Two copper charging contacts under a vehicle's tail carry 48 V and 10 A and must be held apart from each other and from the steel shelf above them. Their heads are 30 mm across and 40 mm between centres, each with an 8 mm stud that rises through the shelf's 70 x 30 mm opening, where nuts clamp it; M4 screws go up into the shelf 46 mm either side of the opening's centre, on its long axis. A charger's arm presses the contacts from below in a dry hall, and 60 vehicles a year need one such holder each.

The holder must insulate and take clamped nuts, so I choose acetal: it takes up hardly any water and cuts cleanly from plate. A flat piece needs no mould at 60 a year.

It measures 108 x 44 x 8 mm. That overlaps the opening by 7 mm on the long sides and 19 mm at the ends, so the charger's push goes into the shelf and not into the screws. The 8 mm also keeps the copper heads that far below the steel.

The 8.4 mm holes for the studs leave 10 mm of plastic between the two heads. Across the plate the path from a head to the edge is 7 mm, and along it the screw heads are about 7 mm away. The screw holes are 4.5 mm. Corners are rounded to 6 mm.

CAD program (FreeCAD, mm):

```python
"""Insulator."""

import FreeCAD as App
import Part
from FreeCAD import Vector

CONTACT_PITCH = 40
INSULATOR = (108, 44, 8)
INSULATOR_PITCH = 92
CLEARANCE = {3: 3.4, 4: 4.5, 5: 5.5, 6: 6.6, 8: 9}
INSULATOR_HOLES = {CLEARANCE[4]: [(s * INSULATOR_PITCH / 2, 0) for s in (-1, 1)], 8.4: [(s * CONTACT_PITCH / 2, 0) for s in (-1, 1)]}


def discs(table, height):
    """Cylinders, from a table of diameter: places."""
    return [Part.makeCylinder(d / 2, height, Vector(x, y, 0)) for d, places in table.items() for x, y in places]


size = INSULATOR
holes = INSULATOR_HOLES
radius = 6

plate = Part.makeBox(size[0], size[1], size[2], Vector(-size[0] / 2, -size[1] / 2, 0))
corners = [e for e in plate.Edges if abs(e.CenterOfMass.z - size[2] / 2) < 1e-6]
piece = plate.makeFillet(radius, corners)
piece = piece.cut(discs(holes, size[2]))

result = piece
Part.show(result)
```
